This is the fixed inner length of a folding drone arm, between the hub and the fold hinge. Distances are from the aircraft's centre.

- Hub clamps, 10 mm wide, grip it at 88 and 183 mm. They fit a 38.1 mm round.
- An upright M4 bolt through the clamp at 88 mm locks it in length and turn.
- The hinge's sleeve takes its outer end from 315 mm to a shoulder at 362 mm. A level M4 bolt crosses the sleeve at 332 mm.
- These two bolts together set the fold axis level.
- Inside run two 4.5 mm power leads and a 3 mm signal lead.
- Nothing may reach nearer the centre than 65 mm.
- Load: 180 N upward from the rotor at 927 mm.
- Owners repair their own machines, so a spare must be cheap.
- 900 a year.

Bending is worst at the outer clamp's edge, 188 mm out: 180 N x 739 mm = 133 N m. A 38.1 mm tube with a 1.6 mm wall has a section modulus of 1,607 mm³, so it sees 83 MPa, less than a third of what 6061-T6 yields at. The bore of 34.9 mm leaves ample room for the leads.

It runs from 78 to 362 mm, so it is 284 mm long. The inner end stands 5 mm proud of its clamp, which grips over its full width.

Only two cross holes are needed, both 4.1 mm so that their bolts locate. The upright one is 10 mm from the inner end, where the bending has fallen away. The level one is 30 mm from the outer end and pierces the sides, near the neutral axis for lift.

Sawing stock tube and drilling both holes in one jig fixes the angle between them, and keeps a spare cheap. The gripped places stay free of paint.

The model, in OpenSCAD:

```openscad
// Inner tube, along +x. Its origin is the middle of its inner end, 78 mm from the aircraft's centre; z is up.

$fn = 96;

HINGE_R = 370;
FIT_HOLE = 4.1;  // for an M4 screw that locates
TUBE_D = 38.1;
INNER_TUBE_WALL = 1.6;
INNER_TUBE_START = 78;
TUBE_STOP = 8;  // the shoulder in each hinge half
ROOT_CLAMP_RS = [88, 183];
CROSS_BOLT_X = 38;

eps = 0.1;

module tube(d, wall, length) {
    linear_extrude(length)
        difference() {
            circle(d / 2);
            circle(d / 2 - wall);
        }
}

module arm_tube(wall, length) {
    rotate([90, 0, 90])
        tube(TUBE_D, wall, length);
}

// A hole along z, through both walls of the tube.
module fit_hole() {
    cylinder(d = FIT_HOLE, h = TUBE_D + 2 * eps, center = true);
}

difference() {
    arm_tube(INNER_TUBE_WALL, HINGE_R - TUBE_STOP - INNER_TUBE_START);

    translate([HINGE_R - CROSS_BOLT_X - INNER_TUBE_START, 0, 0])
        rotate([90, 0, 0])
            fit_hole();

    translate([ROOT_CLAMP_RS[0] - INNER_TUBE_START, 0, 0])
        fit_hole();
}
```
